Behind the side wall of a stackable battery case we need a part that stiffens the wall under its 2.4 kN share of the stack, forms a handle pocket, carries the lid and holds the case above; 22,000 a year. From the centre of the case's underside, x towards this wall, the wall's inner face is at x 293.5 with an opening y ±65, z 32 to 118; the handle is screwed on a plane at x 273 with M5 at y ±29, z 75.5, and lifts with 230 N; the lid's underside is at z 131.5, with M5 posts at (277, ±152). The case above starts at z 133, its wall in the same plane within 0.5 mm, with M4 screws at y ±170, z 140; 16×2 mm tongues of the case below rise along this wall at y ±170 to z 27, and a steel band round the cells reaches x 264.3.

Four jobs meet at one wall, so I fold them into one stamping of 2 mm steel DC01, spot welded inside the case and powder coated with it. The die also draws the threaded collars, which saves nuts.

Two wings double the wall on either side of the pocket and turn in at the top to ledges for the lid, each with an M5 thread for a post. The pocket is 1 mm larger than the opening all round. The collars in its back reach x 269, 4.7 mm short of the band.

Two tongues, 16 mm wide, rise into the case above. They are slit free down to z 73, 67 mm below their screws, so they spring inward to its wall: 0.5 mm takes 3 × 205,000 × 10.7 × 0.5/67³ = 11 N. Outward, their own case's wall backs them up to z 133, and the screws must bend them over its edge, 7 mm below: with DC01 at 280 MPa that takes up to 280 × 16 × 2²/4/7 = 640 N each. An M4 tightened to 1.6 N·m pulls about 2 kN, so it still draws them to the wall, but they keep a slight set. Their tips lean in by 20° as a lead-in. The wings are cut away up to z 29, clear of the tongues that come from below.

CAD program (FreeCAD, mm):

```python
"""Side frame."""

import math
import FreeCAD as App
import Part
from FreeCAD import Vector

SIDES = (1, -1)
WIDTH = 590
PITCH = 133
X_OUT = WIDTH / 2
T, FRAME_T, RELIEF, SEAM = 1.5, 2, 2, 0.3
COLLAR_HS = {4: 1.7, 5: 2}  # by thread, as high as the hole's metal gives
X_IN = X_OUT - T
RIM = PITCH - T
WALL_FOOT = 5
LEDGE_X = 268
JOINT_Y = 170
JOINT_Z = 7
TONGUE_W = 16
TONGUE_H = 17
TONGUE_TIP = 10
TONGUE_LEAD = 20
TONGUE_PLAY = 2
TONGUE_ROOT = 73
POST_X = 277
POST_Y = 152
POCKET = dict(half=65, z0=32, z1=118, depth=22)
HINGE_Z = 92
CLIP_SCREW_Y = 29
CLIP_SCREW_Z = -16.5


def box(x0, x1, y0, y1, z0, z1):
    """A box between its faces, given in either order."""
    corner = Vector(min(x0, x1), min(y0, y1), min(z0, z1))
    return Part.makeBox(abs(x1 - x0), abs(y1 - y0), abs(z1 - z0), corner)


def strip(points, t):
    """The section of sheet t thick along a centre line, bent with inner radius t."""
    mean = 1.5 * t
    points = [Vector(u, v, 0) for u, v in points]
    ways = [(b - a).normalize() for a, b in zip(points, points[1:])]
    lefts = [Vector(-w.y, w.x, 0) for w in ways]
    edges, ends = [], []
    for side in (t / 2, -t / 2):
        first = last = points[0] + lefts[0] * side
        run = []
        for k, corner in enumerate(points[1:-1]):
            turn = math.atan2(ways[k].cross(ways[k + 1]).z, ways[k].dot(ways[k + 1]))
            radius = math.copysign(mean, turn)
            centre = corner - ways[k] * (mean * math.tan(abs(turn) / 2)) + lefts[k] * radius
            middle = (lefts[k] + lefts[k + 1]).normalize()
            arc = [centre + n * (side - radius) for n in (lefts[k], middle, lefts[k + 1])]
            run += [Part.LineSegment(last, arc[0]).toShape(), Part.Arc(*arc).toShape()]
            last = arc[2]
        ends.append((first, points[-1] + lefts[-1] * side))
        run.append(Part.LineSegment(last, ends[-1][1]).toShape())
        edges.append(run)
    start, end = [Part.LineSegment(a, b).toShape() for a, b in zip(*ends)]
    return Part.Face(Part.Wire(edges[0] + [end] + edges[1][::-1] + [start]))


def pad(axis, a, b, face):
    """Extrudes a section from a to b: (x, z) along Y, (x, y) along Z."""
    way = Vector(0, 1, 0) if axis == "Y" else Vector(0, 0, 1)
    section = face.copy()
    if axis == "Y":
        section.rotate(Vector(0, 0, 0), Vector(1, 0, 0), 90)
    section.translate(way * min(a, b))
    return section.extrude(way * abs(b - a))


def collars(shape, way, d, places):
    """Tapped holes that enter the sheet at places, their collars drawn out beyond its far side."""
    h = COLLAR_HS[d]
    rings = [Part.makeCylinder((d + FRAME_T) / 2, h, p + way * FRAME_T, way) for p in places]
    holes = [Part.makeCylinder(d / 2, FRAME_T + h, p, way) for p in places]
    return shape.multiFuse(rings).removeSplitter().cut(holes)


CLIP_SCREWS = [(s * CLIP_SCREW_Y, CLIP_SCREW_Z) for s in SIDES]


def folded_frame(opening, ledge_top, ledge_end):
    """A pocket behind a side wall's opening, with two wings that double the wall and end in ledges."""
    t, h = FRAME_T, FRAME_T / 2
    half, z0, z1 = opening["half"] + 1, opening["z0"] - 1, opening["z1"] + 1
    back, wing = X_OUT - opening["depth"] - h, X_IN - h
    root, end, top = half + 2 * t + RELIEF, JOINT_Y + TONGUE_W / 2, ledge_top - 2.5 * t
    wings = strip([(wing, -end), (wing, -half - h), (back, -half - h), (back, half + h), (wing, half + h), (wing, end)], t)
    pocket = strip([(X_IN - SEAM, z0 - h), (back, z0 - h), (back, z1 + h), (X_IN - SEAM, z1 + h)], t)
    ledge = strip([(wing, top), (wing, ledge_top - h), (LEDGE_X, ledge_top - h)], t)
    parts = [pad("Y", 1.5 * t - half, half - 1.5 * t, pocket)]
    for z in (z0 - t, z1):
        parts.append(box(back + 2 * t, X_IN - SEAM, SEAM - half, half - SEAM, z, z + t))
    gaps = []
    for s in SIDES:
        parts.append(box(back + 2 * t, wing - 2 * t, s * half, s * (half + t), z0 - t, z1 + t))
        parts.append(box(X_IN - t, X_IN, s * root, s * end, WALL_FOOT, top))
        parts.append(pad("Y", s * root, s * ledge_end, ledge))
        # room for the tongue from below
        gaps.append(box(X_IN - t, X_IN, s * (end - TONGUE_W - TONGUE_PLAY), s * end, 0, TONGUE_H + TONGUE_TIP + 2))
    body = pad("Z", z0 + 1.5 * t, z1 - 1.5 * t, wings)
    return body.multiFuse(parts).removeSplitter().cut(gaps)


def tongues(shape, root, joint):
    """Two tongues that rise into the unit above for its joint screws, their tips bent inward as a lead-in."""
    x, lead = X_IN - FRAME_T / 2, math.radians(TONGUE_LEAD)
    line = [(x, root), (x, joint + TONGUE_H), (x - TONGUE_TIP * math.sin(lead), joint + TONGUE_H + TONGUE_TIP * math.cos(lead))]
    section = strip(line, FRAME_T)
    slot = TONGUE_W / 2 + RELIEF
    shape = shape.cut([box(X_IN - FRAME_T, X_IN, s * JOINT_Y - slot, s * JOINT_Y + slot, root, joint) for s in SIDES])
    shape = shape.multiFuse([pad("Y", s * JOINT_Y - TONGUE_W / 2, s * JOINT_Y + TONGUE_W / 2, section) for s in SIDES])
    return collars(shape.removeSplitter(), Vector(-1, 0, 0), 4, [Vector(X_IN, s * JOINT_Y, joint + JOINT_Z) for s in SIDES])


back, ledge_end = X_OUT - POCKET["depth"], JOINT_Y - TONGUE_W / 2 - RELIEF
frame = folded_frame(POCKET, RIM, ledge_end)
frame = tongues(frame, TONGUE_ROOT, PITCH)
frame = collars(frame, Vector(0, 0, -1), 5, [Vector(POST_X, s * POST_Y, RIM) for s in SIDES])
frame = collars(frame, Vector(-1, 0, 0), 5, [Vector(back, y, HINGE_Z + z) for y, z in CLIP_SCREWS])

result = frame.removeSplitter()
Part.show(result)
```
